A crop-spraying drone lands on two of these runners, each carried by two legs.

- The legs end in split joints with a 20 mm bore, 34 mm long, centred 70 mm either side of the runner's middle.
- An M4 bolt crosses each joint through the runner's axis, at 22.5° to the horizontal.
- A rubber foot with a 19 mm bore stretches over each end, 26 mm deep. It touches the ground 2 mm inside the runner's end.
- For a steady stand on slopes, the two ground contacts are at least 500 mm apart.
- In a hard landing each foot takes 198 N upward, or 396 N when one runner lands first.
- It meets mud, stubble, farm chemicals and rinse water.
- Volume: 400 a year.

The joints and feet ask for a round 20 mm outside all along, so this is plain tube, sawn and drilled. At 552 mm long, its ground contacts are 548 mm apart.

The worst case is one runner landing first. At a bolt hole the moment is 396 N x 204 mm = 81 N m. A 1.5 mm wall leaves a section modulus of about 358 mm³ there, so the stress is about 225 MPa. 6061-T6 yields at 240 MPa or more, which is enough but not generous.

The two cross holes are 4.5 mm for M4 bolts. They lie near the level of the tube's axis, where bending stress is low, and so cost little strength. Anodising protects the tube from chemicals and mud.

The part in CadQuery (millimetres):

```python
"""Skid, drawn along X with its bolt holes level; on the drone it is turned 22.5° about its own axis."""

import cadquery as cq

CLEAR = {3: 3.4, 4: 4.5, 5: 5.5}  # clearance holes, ISO 273 medium
TUBE_D, TUBE_WALL = 20, 1.5
SKID_L = 552
LEG_X = 70

bolt_holes = (
    cq.Workplane("XZ")
    .workplane(offset=-TUBE_D)
    .pushPoints([(LEG_X, 0), (-LEG_X, 0)])
    .circle(CLEAR[4] / 2)
    .extrude(2 * TUBE_D)
)

skid = (
    cq.Workplane("YZ")
    .workplane(offset=-SKID_L / 2)
    .circle(TUBE_D / 2)
    .circle(TUBE_D / 2 - TUBE_WALL)
    .extrude(SKID_L)
    .cut(bolt_holes)
)

result = skid
```
